Under the cover of a microplate washer, the controller board shares a chassis plate with a pump, valves and hoses. If a hose joint leaks, the spray must not hit the board. Design the screen between them.

x is from the washer's middle, y from its front, heights from the chassis top. The board covers x -176 to -20, y 260 to 372, at height 10 mm; the nearest valve's foot starts at x 8. Two M4 studs stand at x -7, y 281 and 361. A cable grommet in front reaches back to y 264, and a screw head behind begins at y 377. Wires cross at height 76 mm.

The screen also holds a clip for a 13 mm vacuum hose, with an M3 screw at x 6, y 278, height 44 mm, on the valve side. The hose slides loosely in it as the wash head moves, so the pull is slight. The liquid is salt buffer. 500 a year.

This screen has to stop spray from the side and carry one light clip. An L of 2 mm sheet does both. I laser-cut and fold it from 5052 aluminium and anodise it against the salt buffer.

The upright is 70 mm high. That puts its edge 58 mm above the board's top and 6 mm below the wires that cross it. The foot is 110 mm long, from y 266 to 376, which is what fits between grommet and screw head. An upright of that length would leave the front 6 mm of the board open to spray, so the upright alone runs 10 mm further forward, to y 256, which is 4 mm past the board's edge. That part starts 6 mm above the chassis, still 4 mm below the board, and so passes over the grommet, which stands 2 mm high.

The 20 mm foot turns towards the board and ends 6 mm from it. The valve side of the upright carries only the clip, so the moving hose has little to catch on. Two 4.5 mm holes drop over the studs, and their nuts stand clear of the bend.

For the clip there is a 4.2 mm hole that takes a pressed-in M3 nut, since 2 mm of aluminium would hold only four turns of thread.

The model, in CadQuery:

```python
"""Splash wall. x and y are the brief's; z counts from the bench, so the chassis top is at BED, z = 80."""

import cadquery as cq

BOTH = (-1, 1)
CLINCH_HOLE = {3: 4.2, 4: 5.4}

DECK = 76
SHEET = 2
CHASSIS_T = 4
BED = DECK + CHASSIS_T
SPLASH_WALL_X, SPLASH_WALL_Y, SPLASH_WALL_H = (-14, 6), (266, 376), 70  # between the wet side and the board
SPLASH_WALL_FEET = [(SPLASH_WALL_X[0] + 7, y - s * 15) for y, s in zip(SPLASH_WALL_Y, BOTH)]
WALL_CLIP = (SPLASH_WALL_X[1], 278, 124)
NOSE = (256, BED + 6)  # y and z from which the upright alone covers the board's front edge, clear over the grommet

(left, right), (front, rear) = SPLASH_WALL_X, SPLASH_WALL_Y
top = BED + SPLASH_WALL_H

# The section of the bent sheet, run anticlockwise from the outer face
wall = (
    cq.Workplane("XZ", origin=(0, front, 0))
    .moveTo(left, BED)
    .lineTo(right - 2 * SHEET, BED)
    .tangentArcPoint((right, BED + 2 * SHEET), relative=False)
    .lineTo(right, top)
    .lineTo(right - SHEET, top)
    .lineTo(right - SHEET, BED + 2 * SHEET)
    .tangentArcPoint((right - 2 * SHEET, BED + SHEET), relative=False)
    .lineTo(left, BED + SHEET)
    .close()
    .extrude(-(rear - front))
)

nose = cq.Workplane("YZ", origin=(right, *NOSE)).rect(front - NOSE[0], top - NOSE[1], centered=False).extrude(-SHEET)
feet = cq.Workplane("XY", origin=(0, 0, BED)).pushPoints(SPLASH_WALL_FEET).circle(4.5 / 2).extrude(SHEET)
clip = cq.Workplane("YZ", origin=WALL_CLIP).circle(CLINCH_HOLE[3] / 2).extrude(-SHEET)

result = wall.union(nose).cut(feet).cut(clip)
```
